This rod guides the compression spring that snaps a switch over dead centre, and passes the spring's thrust to a cam pin. All distances are from the cam's axis.

The 8 mm pin runs at radius 45, from 55 degrees on one side of the centre line to 45 on the other. Between cam and pin head there is 3.5 mm. A crank disc of 35 mm radius turns in the rod's own plane.

The spring's far end rests on a fixed plate, 126 to 129 mm out, with a slot 15.6 x 4 mm on the centre line. The rod must slide and rock there without ever dropping out. Fixed sheet steel lies 170 mm out. The spring is 21 mm outside and 14.6 mm inside, 100 mm long when free and 66 mm at dead centre, at 14 N/mm: 34 x 14 = 480 N. We build 2,000 switches a year, with one rod each. The pivot is greased.

Only the short end between spring and pin carries the 480 N; the rest of the rod just guides. A flat strip is therefore enough, laser cut from 3 mm S355 and zinc plated, with no turning or welding.

At dead centre the spring takes 66 of the 81 mm between pin and plate, so its shoulders stand 15 mm from the pin. They are 21.2 mm across their rounded corners and flat over 19.2 mm, which catches the 21 mm coil past the middle of its wire, at 17.8 mm. The shank is 12 mm wide. Its diagonal is 12.4 mm, which slides freely in the 14.6 mm bore.

The length follows from both extremes. At OFF the pin is 108 mm from the middle of the slot, and a shank reaching 118 mm still stands about 8 mm through. At dead centre the tip comes to 45 + 118 = 163 mm, 7 mm short of the fixed sheet.

The eye reaches 8 mm behind the pin's centre and so clears the crank disc by at least 1.5 mm. Its hole is 8.3 mm, and bears 480 / (8 x 3) = 20 MPa.

The model, in OpenSCAD:

```openscad
// Spring rod. The origin is the pin's centre, and x runs along the shank.
// Only ANCHOR, the near face of the fixed plate, counts from the cam's axis.

$fn = 96;

PLATE = 3;
PIN_HOLE = 8.3;
ANCHOR = 126;
ROD_NECK = 15;

function unit(v) = v / norm(v);

// Points of the arc of radius r that rounds corner p between neighbours a and b.
function arc(a, p, b, r) =
    let (
        u = unit(a - p),
        v = unit(b - p),
        h = acos(u * v) / 2,
        c = p + unit(u + v) * r / sin(h),
        t = p + u * r / tan(h) - c,
        start = atan2(t.y, t.x),
        sweep = -sign(cross(u, v)) * (180 - 2 * h),
        n = ceil($fn * abs(sweep) / 360)
    )
    [for (i = [0:n]) c + r * [cos(start + sweep * i / n), sin(start + sweep * i / n)]];

function xy(p) = [p.x, p.y];

// A polygon of (x, y, corner radius).
module outline(points) {
    n = len(points);
    polygon([
        for (i = [0:n - 1])
            let (p = points[i])
            each p[2] > 0
                ? arc(xy(points[(i + n - 1) % n]), xy(p), xy(points[(i + 1) % n]), p[2])
                : [xy(p)]
    ]);
}

half = [[-8, 8, 7], [6, 8, 5], [ROD_NECK, 11, 1], [ROD_NECK, 6, 0], [ANCHOR - 8, 6, 3]];
other_half = [for (i = [len(half) - 1:-1:0]) [half[i].x, -half[i].y, half[i][2]]];

linear_extrude(PLATE)
    difference() {
        outline(concat(half, other_half));
        circle(d = PIN_HOLE);
    }
```
